At the top of a drone's slim mast, a 4 mm carbon rod, sits a round GPS and compass housing of about 25 g. The part between them is wanted 400 times a year. The housing has a flat floor 40 mm in diameter, centred on the rod, with two pegs beneath it, 2.3 mm in diameter and 1.2 mm long, at 11 mm toward the nose and 7 mm toward the tail. It is glued on, and the compass must keep its heading through vibration, sun and landings that load the joint with about 3.5 N.

A 4 mm rod offers almost no area to glue a housing to, so this piece widens it to a 34 mm disc. It is round but for two holes, and is turned from 6061-T6 bar.

- **Socket:** a 4.1 mm bore, 6.5 mm deep, leaves 0.05 mm all round for epoxy. The wall at the mouth is 1.2 mm, and 2 mm of metal closes the top.
- **Flare:** the outside opens from 6.5 to 16 mm over the first 5 mm, then runs out to the disc's rim, which is 2 mm thick. Metal stays where the bending is, near the rod.
- **Peg holes:** two, 1.4 mm deep, one 3.5 mm in diameter at 11 mm from the axis and one 2.5 mm in diameter at 7 mm. They differ in width so that the housing fits one way only. The unequal distances alone don't ensure that: pegs and holes are both 18 mm apart, so with equal pegs a housing turned half round would still drop in, 4 mm off the axis and with its compass facing backwards. The housing's designer is therefore asked to widen the peg at 11 mm from 2.3 to 3.3 mm, which the smaller hole can't take. This must be done before any housing is glued on: a 2.3 mm peg still fits both holes, and has 0.6 mm of play all round in the wider one. The holes also give a bonding jig something to line up on, which sets the compass's heading.

CAD program (OpenSCAD, mm):

```openscad
// Mast cap.

$fn = 96;

eps = 0.01;
PILOT_PLAY = 0.2;
MAST_D = 4;
MAST_CAP_DEPTH = 6.5;
PUCK_PEGS = [[0, -11], [0, 7]];
PUCK_PEG_D = [3.3, 2.3];  // unequal, so that the housing fits one way only
PUCK_PEG_L = 1.2;
MAST_CAP_H = 8.5;
MAST_CAP_D = 34;
MAST_CAP_T = 2;
MAST_CONE_D = [6.5, 16];
MAST_CONE_H = 5;

MAST_BORE = MAST_D + 0.1;
PUCK_HOLE_D = [for (d = PUCK_PEG_D) d + PILOT_PLAY];
PUCK_HOLE_L = PUCK_PEG_L + PILOT_PLAY;
MAST_CAP_OUTSIDE = [
    [MAST_CONE_D[0] / 2, 0],
    [MAST_CONE_D[1] / 2, MAST_CONE_H],
    [MAST_CAP_D / 2, MAST_CAP_H - MAST_CAP_T]
];

module cap() {
    difference() {
        rotate_extrude()
            polygon(concat(
                [[0, 0]],
                MAST_CAP_OUTSIDE,
                [[MAST_CAP_D / 2, MAST_CAP_H], [0, MAST_CAP_H]]
            ));
        translate([0, 0, -eps])
            cylinder(d = MAST_BORE, h = MAST_CAP_DEPTH + eps);
        for (i = [0 : len(PUCK_PEGS) - 1])
            translate([PUCK_PEGS[i][0], PUCK_PEGS[i][1], MAST_CAP_H - PUCK_HOLE_L])
                cylinder(d = PUCK_HOLE_D[i], h = PUCK_HOLE_L + eps);
    }
}

cap();
```
